The lower end of each upright motor on a small quadcopter needs a cover that also carries the landing foot. Datum: floor under the motor axis, x outward, z up, mm.

- Motor: 7.0 can ending at z 9.5, then a 7.0 end cap down to z 6.9. The cap has a notch at +x, 1.2 wide × 1.0 high, from radius 2.9 outward.
- Two 0.6 leads leave the cap's underside and must rise on the −x side, protected.
- The motor's holder has a fin with its inner face at x 4.6. A barb on it, 1.2 wide, spans z 4.9 to 6.3 and reaches in to x 3.9; it must retain this part.
- Rubber foot: 2.6 neck gripping a 0.8 floor whose underside is at z 2.4; 3.4 head, 1.1 high, above it.
- Stall torque 2.3 mN m. The motor runs hot and needs air.
- Removable by hand, in dry or humid air.
- 400,000 a year.

Friction alone should not hold this part, since nylon relaxes with heat and damp. A key 1.0 wide enters the end cap's notch and takes the motor's torque. A pocket facing the fin receives the barb, which stops the cup from turning or dropping.

The grip itself is light: three lands 6.9 across on the 7.0 motor, with a 7.15 bore between them, so the ring springs and a hand can pull it off, once the barb is free. The barb's upper face is square and overlaps the cup by 0.5, so a fingernail under the fin's tip must first spring it outward by that much; a plain pull would only strain it. Unfilled nylon, injection moulded, suits that.

The cup is 8.8 across, 0.2 clear of the fin. Two rows of four slots, 1.3 high, let air in, with 1.5 lands between them tying the rings together.

Below the motor a well leaves 2.6 between foot head and end cap, where the leads turn. They rise in a hollow rib at −x, 1.4 wide inside at the top and, with its draft, 1.23 at the foot, just enough for two 0.6 leads side by side. In the mould, two jaws form the outside and slots, and a slide cores the pocket.

CAD program (build123d, mm):

```python
"""Motor cup."""

import math
from build123d import *

ON_BASE = (Align.CENTER, Align.CENTER, Align.MIN)
FINE_DRAFT = 0.6
LEAD_IN = 0.3
CAN_GRIP, CAN_PLAY = 0.1, 0.15  # the cup grips the motor on three lands and clears it between them, so its ring gives like a spring
SLACK = 0.2  # between two mouldings that must latch or close
MOTOR_D, MOTOR_L, MOTOR_TOP = 7, 20, 29.5
CAP_L = 2.6
CAP_NOTCH_W = 1.2
CAP_NOTCH_H = 1
MOTOR_FOOT = MOTOR_TOP - MOTOR_L - CAP_L
CATCH_X, CATCH_W, CATCH_Z = 3.9, 1.2, (4.9, 6.3)  # the fin's barb, in a pocket of the cup
CUP_D, CUP_TOP, CUP_SHOULDER, CUP_BOTTOM = 8.8, 12.8, 3.9, 2.4
CUP_CHIN_D = (7.3, 6.3)
CUP_WELL_D, CUP_FLOOR = 5.4, 0.8
CUP_SLOT_Z, CUP_SLOT_H, CUP_LAND = (7.8, 10.7), 1.3, 1.5
DUCT_W, DUCT_REACH, DUCT_BOTTOM, DUCT_WALL = 2.7, 5.3, 3.9, 0.7
FOOT_NECK_D = 2.6


def can_seat(mouth, floor):
    """The room for the 7 mm can between two heights: a clear bore with three flat lands, and a lead-in."""
    way, r = math.copysign(1, floor - mouth), (MOTOR_D - CAN_GRIP) / 2
    with BuildPart() as seat:
        with BuildSketch(Plane.XY.offset(mouth)):
            Circle((MOTOR_D + CAN_PLAY) / 2)
            RegularPolygon(r, 3, major_radius=False, rotation=180, mode=Mode.INTERSECT)
        extrude(amount=floor - mouth)
        with BuildSketch(Plane.XZ):
            Polygon((0, mouth), (r + LEAD_IN, mouth), (r - LEAD_IN, mouth + 2 * way * LEAD_IN), (0, mouth + 2 * way * LEAD_IN), align=None)
        revolve(axis=Axis.Z)
    return seat.part


def cup_room():
    """The seat for the 7 mm can, the well under it, the foot's hole and the duct for the leads."""
    floor, ledge = CUP_BOTTOM + CUP_FLOOR, CUP_WELL_D / 2 + 0.3
    with BuildPart() as room:
        with BuildSketch(Plane.XZ):
            Polygon((0, CUP_BOTTOM), (FOOT_NECK_D / 2, CUP_BOTTOM), (FOOT_NECK_D / 2, floor), (CUP_WELL_D / 2 - 0.3, floor), (CUP_WELL_D / 2, CUP_SHOULDER + 0.7),
                    (ledge, MOTOR_FOOT), (0, MOTOR_FOOT), align=None)
        revolve(axis=Axis.Z)
        add(can_seat(CUP_TOP, MOTOR_FOOT))
        with Locations((ledge + 0.05, 0, MOTOR_FOOT)):  # a key takes the motor's torque, and the fin's barb takes the cup's
            Box(1, CAP_NOTCH_W - SLACK, CAP_NOTCH_H - SLACK, align=(Align.MIN, Align.CENTER, Align.MIN), mode=Mode.SUBTRACT)
        with BuildSketch(Plane.XY.offset(CUP_TOP)):
            Rectangle(DUCT_REACH - DUCT_WALL + 0.05, DUCT_W - 2 * DUCT_WALL + 0.1, align=(Align.MAX, Align.CENTER))
        extrude(amount=DUCT_BOTTOM + DUCT_WALL - CUP_TOP, taper=FINE_DRAFT)
    return room.part


def cup_slots():
    """Two rows of four round-ended slots, with lands on the x and y axes."""
    with BuildPart() as slots:
        for plane, mode, taper in ((Plane.XZ, Mode.ADD, -FINE_DRAFT), (Plane.YZ, Mode.INTERSECT, 0)):
            height = CUP_SLOT_H + (0 if taper else 0.15)
            with BuildSketch(plane):
                with Locations(*[(side * (CUP_LAND + CUP_D) / 2, z) for side in (1, -1) for z in CUP_SLOT_Z]):
                    SlotOverall(CUP_D, height)
            extrude(amount=CUP_D / 2 + 0.2, both=True, taper=taper, mode=mode)
    return slots.part


def cup_pocket():
    """Takes the fin's barb."""
    with BuildPart() as pocket:
        with Locations((CATCH_X - SLACK / 2, 0, sum(CATCH_Z) / 2)):
            Box(CUP_D / 2, CATCH_W + SLACK, CATCH_Z[1] - CATCH_Z[0] + 2 * SLACK, align=(Align.MIN, Align.CENTER, Align.CENTER))
    return pocket.part


with BuildPart() as cup:
    with BuildSketch(Plane.XZ):
        Polygon((0, CUP_BOTTOM), (CUP_CHIN_D[1] / 2, CUP_BOTTOM + 0.05), (CUP_CHIN_D[0] / 2, CUP_SHOULDER), (CUP_D / 2 - 0.3, CUP_SHOULDER + 0.05), (CUP_D / 2, CUP_SHOULDER + 0.4),
                (CUP_D / 2, CUP_TOP - 0.05), (0, CUP_TOP), align=None)
    revolve(axis=Axis.Z)
    add(cup_slots(), mode=Mode.SUBTRACT)
    with Locations((-DUCT_REACH / 2 - 1, 0, DUCT_BOTTOM)):
        Box(DUCT_REACH - 2, DUCT_W, CUP_TOP - 0.05 - DUCT_BOTTOM, align=ON_BASE)
    fillet(cup.edges().filter_by(Axis.Z).group_by(Axis.X)[0], 0.5)
    add(cup_room(), mode=Mode.SUBTRACT)
    add(cup_pocket(), mode=Mode.SUBTRACT)

result = cup.part
```
